- Joins the sun gear of a lapping machine to its hollow shaft, and keeps slurry away from the shaft seals above and below.
- Heights are from the shaft's 100 mm shoulder, where the hub stands.
- Shaft: 85 mm seat with a 16 x 10 x 40 key centred at 25. A nut of 105 mm diameter clamps the hub at 53 and ends at 70. The shaft itself ends at 80, with a seal in its mouth.
- Sun gear: lies at 40, 30 mm thick, 240 mm bore, six holes for M8 on a 280 mm circle.
- Below, the lower plate's support has a collar round its seal, 120 to 144 mm in diameter, that rises to 15 and turns at another speed.
- Above, a drum has its foot at 82 and is hollow between diameters of 84 and 180.
- Torque 215 N m either way, up to 28 rpm; abrasive slurry runs over the part.
- 60 are needed a year.

Slurry must be kept out of two running gaps without a rubbing part, so the hub carries a labyrinth on each side.

- Below, a skirt hangs outside the support's collar and overlaps it by 15 mm. The gaps are about 4 mm, wide enough for the underside to stay as cast, all but the foot round the bore.
- Above, a collar of 144 mm diameter stands round the nut and reaches 13 mm into the drum.

Grey iron is sand cast. The mould parts at the flange's underside, and everything below has 2° of draft, so skirt and groove draw without a core. The upper side is turned, and the bore ground. The foot round the bore is turned too, square to the bore, because the nut clamps it on the shaft's shoulder; the casting needs stock there.

The 310 mm flange is 18 mm thick, which holds the 14 mm of thread that the gear's screws use. A 239.88 mm pilot centres the gear. The key presses on the iron with 215,000/42.5/(24 x 4) = 53 MPa, and 9 mm of hub wall remains outside the keyway.

The part in OpenSCAD (millimetres):

```openscad
// Sun hub. The skirt below and the collar above form labyrinths; the underside stays as cast, with draft, but for the foot round the bore, which is turned.

$fn = 96;
eps = 0.01;

LEAD_IN = 1;
SHOULDER_R = 0.8;
CAST_R = 6;
DRAFT = 2;
WIDE_PLAY = 0.12;  // H7/f7 on pilots over 180
KEYWAY_R = 0.5;    // corners of a DIN 6885 keyway
SLEEVE_SEAT = 85;
SUN_HUB_Z = 1020;
SUN_NUT_Z = 1073;
SUN_WEB_H = 22;
SUN_PILOT_D = 240;
GEAR_SEAT = 1060;
SUN_BOLTS = [140, 6, 0];  // radius, count, first angle
KEY = [16, 10];           // DIN 6885

seat = GEAR_SEAT - SUN_HUB_Z;
nut = SUN_NUT_Z - SUN_HUB_Z;
web = SUN_WEB_H;
lean = tan(DRAFT);
top = 95;
flange_r = 310 / 2;
pilot_r = (SUN_PILOT_D - WIDE_PLAY) / 2;
collar_r = 144 / 2;
recess_r = 124 / 2;
bore_r = SLEEVE_SEAT / 2;


function xy(p) = [p[0], p[1]];

// The arc of radius r that rounds corner p between its neighbours a and b.
function arc(a, p, b, r, steps = 12) =
    let (u = (a - p) / norm(a - p),
         v = (b - p) / norm(b - p),
         half = acos(u * v) / 2,
         centre = p + (u + v) / norm(u + v) * r / sin(half),
         start = p + u * r / tan(half) - centre,
         sweep = -sign(cross(u, v)) * (180 - 2 * half))
    [for (i = [0 : steps])
        let (t = sweep * i / steps)
        centre + [start[0] * cos(t) - start[1] * sin(t),
                  start[0] * sin(t) + start[1] * cos(t)]];

// A closed outline; a third number rounds that corner.
module outline(points) {
    n = len(points);
    polygon([for (i = [0 : n - 1])
        let (p = points[i])
        each len(p) == 3
            ? arc(xy(points[(i + n - 1) % n]), xy(p), xy(points[(i + 1) % n]), p[2])
            : [p]]);
}

// Revolves a half section of (radius, z) about z.
module turned(points) {
    rotate_extrude($fn = 360) outline(points);
}

// In a hub of bore d, toward +x.
module keyway(d, z0, z1) {
    keyway_floor = d / 2 + 0.4 * KEY[1] + 0.2;
    translate([0, 0, z0 - eps])
        linear_extrude(z1 - z0 + 2 * eps)
            offset(r = KEYWAY_R) offset(delta = -KEYWAY_R)
                translate([0, -KEY[0] / 2]) square([keyway_floor, KEY[0]]);
}

difference() {
    turned([
        // underside
        [56, 0],
        [56 + lean * web, web, 4],
        [76 - lean * web, web, 4],
        [76, 0],
        [86, 0],
        [86 + lean * web, web, CAST_R],
        // flange, pilot and collar
        [flange_r - LEAD_IN, web],
        [flange_r, web + LEAD_IN],
        [flange_r, seat - LEAD_IN],
        [flange_r - LEAD_IN, seat],
        [pilot_r, seat, SHOULDER_R],
        [pilot_r, nut - LEAD_IN],
        [pilot_r - LEAD_IN, nut],
        [collar_r, nut, SHOULDER_R],
        [collar_r, top - LEAD_IN],
        [collar_r - LEAD_IN, top],
        // recess and bore
        [recess_r + LEAD_IN, top],
        [recess_r, top - LEAD_IN],
        [recess_r, nut, SHOULDER_R],
        [bore_r + LEAD_IN, nut],
        [bore_r, nut - LEAD_IN],
        [bore_r, LEAD_IN],
        [bore_r + LEAD_IN, 0]
    ]);

    keyway(SLEEVE_SEAT, 0, nut);

    for (k = [0 : SUN_BOLTS[1] - 1])
        rotate([0, 0, SUN_BOLTS[2] + 360 * k / SUN_BOLTS[1]])
            translate([SUN_BOLTS[0], 0, web - eps])
                cylinder(d = 8, h = seat - web + 2 * eps);
}
```
